- Function: turn a quarter turn and join a valve's common front port to its left or its right port, through a 64 mm way. Lengths are from the ball's centre.
- Seats: four PTFE rings on the horizontal axes (front, left, right, and a blind one at the rear), cut to a 55 mm radius. They touch between 64 and 76.5 mm across.
- Stem: its tang comes from above, 12 mm thick and 33 mm long, and ends at 40.5 mm. A collar 33 mm across starts at 50 mm. The tang points to the front port when the left port is open.
- Assembly: the ball goes in after the stem, through a 113 mm bore at the front.
- Load: 40 bar must press it onto the shut port's seat only, with 15.4 kN. Turning takes up to 58 Nm; a jam can draw 150 Nm.
- Life: 50,000 changes in water, oil or air, 0 to 100 °C.
- Volume: 3,000 a year.

A quarter turn between two routes calls for an L-shaped bore. I cast the ball in 316 stainless with the bore in it, then machine and polish the sphere, because the soft seats run on it.

The slot on top is open at both ends and lies in line with the front port, so the ball slides straight onto the tang. It is 13 mm wide for the 12 mm tang. With the left port open, pressure pushes the ball across the tang toward the right port, and this play lets it reach the seat.

A flat at 48 mm clears the stem's collar by 2 mm; the full sphere would run into it.

A 4 mm hole leads from the bore into the slot. It lets line pressure round the ball, so that only the shut seat is loaded.

The port lips are rounded to 1.5 mm, since a sharp edge would shave the PTFE at every change. The bore's closed end is rounded to 30 mm and leads the flow round the corner.

The model, in FreeCAD:

```python
"""Ball. The L-bore opens to -y and -x. With stock: the casting."""

import FreeCAD as App
import Part
from FreeCAD import Vector
from math import sqrt

BORE = 64
BALL_D = 110
BALL_FLAT = 48
LIP_R = 1.5
SLOT_W = 13
SLOT_FLOOR = 40
BALANCE_D = 4

stock = 0

ball = Part.makeSphere(BALL_D / 2 + stock).rotated(Vector(0, 0, 0), Vector(0, 0, 1), 45)
ball = ball.cut(Part.makeBox(2 * BALL_D, 2 * BALL_D, BALL_D - BALL_FLAT - stock,
                             Vector(-BALL_D, -BALL_D, BALL_FLAT + stock)))

# half section of the bore with its rounded end, revolved about y
r = BORE / 2
end_r = r - 2
c = r - end_r
arc_start = Vector(c, r, 0)
arc_mid = Vector(c + end_r / sqrt(2), c + end_r / sqrt(2), 0)
arc_end = Vector(r, c, 0)
section = Part.Wire([
    Part.LineSegment(Vector(0, r, 0), arc_start).toShape(),
    Part.Arc(arc_start, arc_mid, arc_end).toShape(),
    Part.LineSegment(arc_end, Vector(r, -BALL_D, 0)).toShape(),
    Part.LineSegment(Vector(r, -BALL_D, 0), Vector(0, -BALL_D, 0)).toShape(),
    Part.LineSegment(Vector(0, -BALL_D, 0), Vector(0, r, 0)).toShape(),
])
bore = Part.Face(section).revolve(Vector(0, 0, 0), Vector(0, -1, 0), 360)
ball = ball.cut(bore)
ball = ball.cut(Part.makeCylinder((BORE + 0.5) / 2, BALL_D, Vector(0, 0, 0), Vector(-1, 0, 0)))

if not stock:
    # the two mouths of the bore
    lips = [e for e in ball.Edges
            if e.BoundBox.XMax < -BORE / 2 - 1 or e.BoundBox.YMax < -BORE / 2 - 1]
    ball = ball.makeFillet(LIP_R, lips)
    ball = ball.cut(Part.makeBox(SLOT_W, 2 * BALL_D, BALL_D - SLOT_FLOOR,
                                 Vector(-SLOT_W / 2, -BALL_D, SLOT_FLOOR)))
    # lets the line pressure round the ball, so that it loads the shut seat only
    ball = ball.cut(Part.makeCylinder(BALANCE_D / 2, SLOT_FLOOR))

result = ball
Part.show(result)
```
